The front hand of a plane's user rests on this handle and steers with it, pressing down or sideways with up to 100 N about 45 mm above its seat. It should feel warm and fill the palm.

The seat is a flat round pad, 31.4 mm across; take it as the datum. From its middle rises a boss, 14 mm across and 8.5 high, and out of that an M6 rod that ends 55 mm above the pad. A slotted barrel nut, 11 mm across and 19 long, pulls the handle down; it needs 8 mm of the rod's thread and is tightened from above. It bears on a ring of 55 mm² if the hole for the rod is 6.5 mm. The air in workshops goes from damp to very dry. We make 30,000 a year.

Wood feels warm and turns quickly, so I use dense acacia, copy-turned with the grain along the axis and lacquered. Along the grain it shrinks least, so the nut stays tight longer, and the nut presses on end grain.

A 100 N side push at 45 mm tips the knob about the pad's rim: 100 × 45 / 15.7 = 290 N in the rod, and 290 / 55 = 5 MPa under the nut.

The head is 41.6 mm across, widest about 46 mm up, to fill the palm. Below it a waist of 20.6 mm gives the fingers a hold and still leaves 7 mm of wood round the bore. The foot spreads to cover the pad. The knob is 65 mm high.

From below, a 15 mm recess 10 mm deep clears the boss, so the knob rests on the pad alone. The rod's bore is 6.5 mm. From the top an 11.5 mm bore goes down to 47 mm above the pad, which gives the nut its 8 mm of thread.

CAD program (FreeCAD, mm):

```python
"""Knob."""

import math

import FreeCAD as App
import Part
from FreeCAD import Vector

KNOB_Z = 7.5
BOSS_TOP = 16
KNOB_SIDE = [(15.8, 0), (17.8, 2.2, 2.5), (17, 4.8, 0.5), (16, 5.2, 0.6), (15.7, 7.2, 2), (7.4, 21, 14), (20.8, 38.5, 20), (20.8, 61.3, 19.5), (5.75, 65)]
BORE_D = 6.5
NUT_BORE_D = 11.5
BOSS_BORE_D = 15
BOSS_BORE_H = 10
KNOB_NUT = 38.5
KNOB_NUT_SEAT = BOSS_TOP - KNOB_Z + KNOB_NUT


def path(corners):
    """Straight lines through the corners, rounded where a corner has a radius."""
    points = [Vector(c[0], 0, c[1]) for c in corners]
    edges = []
    last = points[0]
    for i in range(1, len(corners)):
        point = points[i]
        if len(corners[i]) > 2:
            radius = corners[i][2]
            before = (point - points[i - 1]).normalize()
            after = (points[(i + 1) % len(points)] - point).normalize()
            half = before.getAngle(after) / 2
            setback = radius * math.tan(half)
            start = point - before * setback
            end = point + after * setback
            middle = point + (after - before).normalize() * (radius / math.cos(half) - radius)
            edges.append(Part.LineSegment(last, start).toShape())
            edges.append(Part.Arc(start, middle, end).toShape())
            last = end
        else:
            edges.append(Part.LineSegment(last, point).toShape())
            last = point
    edges.append(Part.LineSegment(last, points[0]).toShape())
    return Part.Wire(edges)


corners = KNOB_SIDE + [(NUT_BORE_D / 2, KNOB_NUT_SEAT), (BORE_D / 2, KNOB_NUT_SEAT),
                               (BORE_D / 2, BOSS_BORE_H), (BOSS_BORE_D / 2, BOSS_BORE_H), (BOSS_BORE_D / 2, 0)]

result = Part.Face(path(corners)).revolve(Vector(0, 0, 0), Vector(0, 0, 1), 360)
Part.show(result)
```
